Job: a small outlet plate on the sloping back of a robot's torso, where the customer can tap twelve signal wires and two air lines at 5 bar.

The torso offers a flat pad, 136 x 90 mm, with corners rounded 22 mm above and 38 mm below. In it is a window of 106 x 60 mm. Measured from the pad's centre, M4 threads lie at (±56, 33) and (±51, -28).

The plate carries one round connector, whose insert is 14 mm across. Its 26 mm square flange takes M3 screws at ±9.5/±9.5. It also carries two G3/8 bulkhead unions, 21 mm across flats, each with a lock nut inside. Users plug in by hand and tighten fittings with a spanner.

With the plate off, a driver must pass the window to reach screws inside. Yearly need: 300. Indoors, painted surroundings.

Spanner torque on the fittings and hand force on the plug ask for a stiff plate with sound threads. I take 3 mm mild steel, laser-cut, tapped and painted. M3 gets six turns in it. G3/8 gets about two, so the lock nuts hold the unions.

The outline follows the pad 1 mm inside its edge: 134 x 88 mm, with 21 mm corners above and 37 mm below. A small error in the casting then does not leave the plate overhanging.

The connector sits in the middle, 4 mm above centre, in a 15 mm hole. The unions stand 30 mm to each side at the same height. That leaves more than 4 mm between their hexagons and the connector's flange. Four 4.5 mm holes take the M4 screws, so the whole plate comes off with its fittings and clears the window.

The part in CadQuery (millimetres):

```python
"""User panel."""

import cadquery as cq

AIR_THREAD = 16.66  # G3/8, ISO 228
CLEARANCE = {2: 2.4, 2.5: 2.9, 3: 3.4, 4: 4.5, 5: 5.5, 6: 6.6, 8: 9}  # ISO 273, medium
PANEL_SHEET = 3
USER_SOCKET = 19
USER_PANEL = (136, 90)
USER_PANEL_CORNERS, USER_PANEL_SOCKET, AIR_OUTLETS = (22, 38), (0, 4), [(-30, 4), (30, 4)]


def corners(x, y, about=(0, 0)):
    return [(about[0] + i * x, about[1] + j * y) for i, j in ((1, 1), (-1, 1), (-1, -1), (1, -1))]


USER_PANEL_SCREWS = [(side * x, y) for side in (1, -1) for x, y in ((56, 33), (51, -28))]


def user_pad(inset=0):
    """The outline of the user panel's pad, rounder below than above."""
    upper, lower = (max(radius - inset, 14) for radius in USER_PANEL_CORNERS)
    return (
        cq.Sketch()
        .rect(USER_PANEL[0] - 2 * inset, USER_PANEL[1] - 2 * inset)
        .vertices(">Y")
        .fillet(upper)
        .reset()
        .vertices("<Y")
        .fillet(lower)
        .reset()
    )


result = (
    cq.Workplane("XY")
    .placeSketch(user_pad(1))
    .extrude(PANEL_SHEET)
    .faces(">Z")
    .workplane(origin=(0, 0, PANEL_SHEET))
    .pushPoints([USER_PANEL_SOCKET])
    .hole(15)
    .pushPoints(USER_PANEL_SCREWS)
    .hole(CLEARANCE[4])
    # socket screws
    .pushPoints(corners(USER_SOCKET / 2, USER_SOCKET / 2, USER_PANEL_SOCKET))
    .hole(3)
    # air unions
    .pushPoints(AIR_OUTLETS)
    .hole(AIR_THREAD)
)
```
